An electrical cabinet of about 30 kg hangs low under a rail carrier, in two upright hanger plates. Design the piece between the hangers that the cabinet is bolted to.

Take the cabinet's underside as height zero. The hangers' facing sides are 167 mm apart. Each has a U-shaped opening 414 mm wide, whose bottom edge is at zero. The cabinet's floor is 8 mm thick and has four M8 threads, 320 mm apart along the hangers and 120 mm apart across them, centred between the hangers. A rail head passes 31 mm below zero. Keep everything, bolt heads included, at least 10 mm above it. Expect jolts at rail joints, dust and drips. Ten a year.

There are 21 mm of height to use, and the bolts must come from below because the threads are in the cabinet's floor. A flat plate does this with the least depth.

I take 8 mm S235, cut by laser to 382 × 167 mm. The 167 mm fills the gap, so both long edges can be welded to the hangers with the top face at zero. The length leaves 16 mm free at each end of the 414 mm openings.

Four 9 mm holes match the M8 threads. An M8 × 16 bolt passes 8 mm of shelf and fills the 8 mm floor. Its 5.3 mm head ends 13.3 mm below zero, which leaves almost 18 mm above the rail. At 30 kg, strength doesn't decide the thickness.

The model, in FreeCAD:

```python
"""Cabinet shelf, drawn upward from its own underside; its top face, at z = 8, is the brief's height zero."""

import FreeCAD as App
import Part
from FreeCAD import Vector

HANGER_T = 8
HANGERS_Y = (-1157, -982)
TRAVEL_BOX = (412, 265, 332)
CLEAR = {3: 3.4, 4: 4.5, 5: 5.5, 6: 6.6, 8: 9, 10: 11, 12: 13.5, 16: 17.5, 20: 22, 24: 26, 30: 33}  # ISO 273 medium


def four(x, y):
    return [(-x, -y), (x, -y), (x, y), (-x, y)]


def holes(d, spots=((0, 0),)):
    return [Part.makeCylinder(d / 2, HANGER_T + 2, Vector(x, y, -1)) for x, y in spots]


def shelf_screws():
    return four(160, 60)


length = TRAVEL_BOX[0] - 30
width = HANGERS_Y[1] - HANGERS_Y[0] - HANGER_T
shelf = Part.makeBox(length, width, HANGER_T, Vector(-length / 2, -width / 2, 0))
shelf = shelf.cut(holes(CLEAR[8], shelf_screws()))

result = shelf
Part.show(result)
```
